Two cheeks behind a blossom thinner's headstock hold the tractor's top link. Design the cheek; 200 are needed a year.

- Datum: the category II pin's axis. That pin is 25.4 mm.
- The category I pin, 19 mm, goes 150 mm lower.
- The headstock's flat rear face is 60 mm ahead of both axes; its top edge is 45 mm above the datum.
- The cheeks' inner faces are 56 mm apart, with the link's ball between them.
- Both are one pin, stepped from 25.4 to 19 mm, which is pushed in and drawn by hand.
- The link pulls or pushes with up to 6.5 kN, shared by both cheeks.
- Outdoor use, with mud and spray.

Each cheek takes 3.25 kN. On the smaller pin, an 8 mm plate sees 3,250 / (8 × 19) = 21 MPa, so mild steel S235 is enough and the thickness mainly serves wear and welding.

One flat laser-cut plate holds both holes, so changing category only means moving the pin. The holes are 0.4 mm over the pins, at 25.8 and 19.4 mm, for fitting by hand.

The front edge is straight and 263 mm long, all of it available for weld. It starts 2 mm below the headstock's top and runs 70 mm past the lower hole. The rear edge is 35 mm behind the axes, which leaves 22 mm of metal behind the larger hole. The lower edge slopes up toward the rear, and both rear corners are rounded, at 30 and 25 mm.

The plate is tumbled, then painted with the headstock while its holes are plugged.

CAD program (OpenSCAD, mm):

```openscad
// Top lug. Origin in the category II hole.

$fn = 96;

HEAD_Y = 650;
HEAD_Z = 92;
HEAD_H = 698;
HEAD_T = 5;
HEAD_BACK = HEAD_Y + HEAD_T;
HITCH_Y = 715;
HITCH_Z = 135;
CAT1_HEIGHT = 460;
CAT1_TOP = 19;
CAT2_HEIGHT = 610;
CAT2_TOP = 25.4;
HITCH_PLAY = 0.4;
LUG_T = 8;

front = HEAD_BACK - HITCH_Y;
top = HEAD_Z + HEAD_H - 2 - HITCH_Z - CAT2_HEIGHT;
low = CAT1_HEIGHT - CAT2_HEIGHT;
back = 35;
low_r = 25;
top_r = 30;
slope = atan2(40, back - front);  // of the lower edge
eps = 0.1;

// Points of an arc around centre c, from angle a to angle b.
function arc(c, r, a, b, n = 24) =
    [for (i = [0:n]) let (t = a + (b - a) * i / n) c + r * [cos(t), sin(t)]];

module outline() {
    low_centre = [back - low_r, low - 30 + low_r * (1 / cos(slope) - tan(slope))];
    polygon(concat(
        [[front, low - 70]],
        arc(low_centre, low_r, slope - 90, 0),
        arc([back - top_r, top - top_r], top_r, 0, 90),
        [[front, top]]
    ));
}

module hole(d) {
    translate([0, 0, -eps])
        cylinder(d = d, h = LUG_T + 2 * eps);
}

difference() {
    linear_extrude(LUG_T) outline();
    hole(CAT2_TOP + HITCH_PLAY);
    translate([0, low, 0])
        hole(CAT1_TOP + HITCH_PLAY);
}
```
